- Carries the type, wavelength and serial number on top of a pluggable fibre module.
- It sticks to a flat zinc strip, nickel plated, 9.5 mm wide, which ends 56.3 behind the module's front face.
- In front, two sheet-metal wings bound it. Their edges run back from 17.7 at 0.2 either side of the centre to 21.7 at 5.9 either side, and their tops are level with the rails.
- The strip lies 0.4 below the sheet-metal rails beside it, which slide under a cage's roof. Nothing may stand above them.
- The case runs at 0 to 70 °C, and fingers rub the label at each fitting.
- 200,000 a year.

Rubbing and 70 °C rule out paper, so this is self-adhesive PET, cut on a steel-rule die. At 0.1 mm thick it stays 0.3 below the surface that slides in the cage.

The outline uses the whole strip. It is 9.2 wide, which leaves about 0.15 at each side for placing, and stops at 55.9, short of the rear edge. The front is pointed to follow the wings, so little printable area is lost there. It stays at least 0.34 behind them lengthwise. A label placed 0.15 to one side uses up 0.11 of that, and one that is also 0.15 too far forward still clears the wing by 0.08. With a gap of only 0.05, the sideways error alone would lap a wing by about 0.05, and there the label would stand 0.1 above the rails.

All corners are rounded by 0.5, because sharp ones lift first and are hard on the die.

CAD program (OpenSCAD, mm):

```openscad
// Label.

$fn = 96;

WIDTH = 13.4;
T = 0.15;
BEND_R = 4 * T;
RAIL_W = 1.6;
WING_Y = 17.7;
WING_END = 21.7;
LABEL_W = 9.2;
LABEL_T = 0.1;
LABEL_END = 55.9;

// A closed outline from its right half.
function mirrored(half) = concat(
    half,
    [for (i = [len(half) - 1 : -1 : 0]) if (half[i][0] != 0) [-half[i][0], half[i][1]]]
);

// Pointed, to follow the edges of the cover's wings.
module label_outline() {
    slope = (WING_END - WING_Y) / (WIDTH / 2 - RAIL_W + BEND_R + T);
    front = WING_Y + 0.3;  // keeps a label placed a little off clear of the wings
    polygon(mirrored([
        [0, front - 0.1],
        [LABEL_W / 2, front + slope * LABEL_W / 2],
        [LABEL_W / 2, LABEL_END]
    ]));
}

module label() {
    linear_extrude(LABEL_T)
        offset(r = 0.5)
            offset(delta = -0.5)
                label_outline();
}

label();
```
